- The main length of a robot's upper arm, between two end flanges.
- Datum: one end face, with z along the tube.
- Each flange enters with a spigot 75.88 mm across and 20 mm long; the two shoulders are 266 mm apart. The joint is bonded.
- On each spigot a pin 3 mm across, 4 mm from the shoulder, reaches out to 39.2 mm from the axis. Both pins are on the same side and set the flanges' angle to each other.
- Screws are driven along the outside: stay within 92 mm across.
- Stiffness: 100 N m of bending may tilt one end against the other by 0.45 mrad at most.
- Strength: 230 N m for a moment.
- Wires run inside. Light weight counts, as the shoulder lifts it.
- 3,000 a year.

Stiffness settles this part. The spigots fix the bore at 76 mm, which leaves 0.06 mm all round for glue. With a 4 mm wall, 100 N m tilts the ends by 0.48 mrad, too much. A 5 mm wall, 86 mm outside, gives 100,000 × 266 / (68,900 × 1,047,000) = 0.37 mrad. At 230 N m the stress is only 9.4 MPa, so ordinary 6061 will do. The tube weighs 0.91 kg.

Drawn tube is close to size already. The lathe faces it to 266 mm and skims it from both ends, so that both bores fit their spigots.

A keyway 3.05 mm wide, 1.3 mm deep and 8 mm long is slotted into each end, in line. It clears the pin's top by 0.1 mm and leaves 3.7 mm of wall. A small chamfer in each bore keeps the edge from scraping the glue off.

The model, in OpenSCAD:

```openscad
// Upper tube.

$fn = 180;

UPPER_ARM = 425;
LEAD_IN = 0.4;
LARGE_PORT = 70.5;
UPPER_D = 86;
UPPER_BORE = 76;
TUBE_COLLAR = 9;
UPPER_L = UPPER_ARM - 2 * (LARGE_PORT + TUBE_COLLAR);
KEYWAY = [3.05, 1.3, 8];  // width, depth, length
EDGE = 0.2;  // chamfer of the outer edges

module tube_section(bore, outside, length) {
    polygon([
        [bore / 2 + LEAD_IN, 0],
        [outside / 2 - EDGE, 0],
        [outside / 2, EDGE],
        [outside / 2, length - EDGE],
        [outside / 2 - EDGE, length],
        [bore / 2 + LEAD_IN, length],
        [bore / 2, length - LEAD_IN],
        [bore / 2, LEAD_IN]
    ]);
}

module keyway(bore, z) {
    wide = KEYWAY[0];
    deep = KEYWAY[1];
    long = KEYWAY[2];
    translate([0, -wide / 2, z - long])
        cube([bore / 2 + deep, wide, 2 * long]);
}

difference() {
    rotate_extrude()
        tube_section(UPPER_BORE, UPPER_D, UPPER_L);
    for (z = [0, UPPER_L])
        keyway(UPPER_BORE, z);
}
```
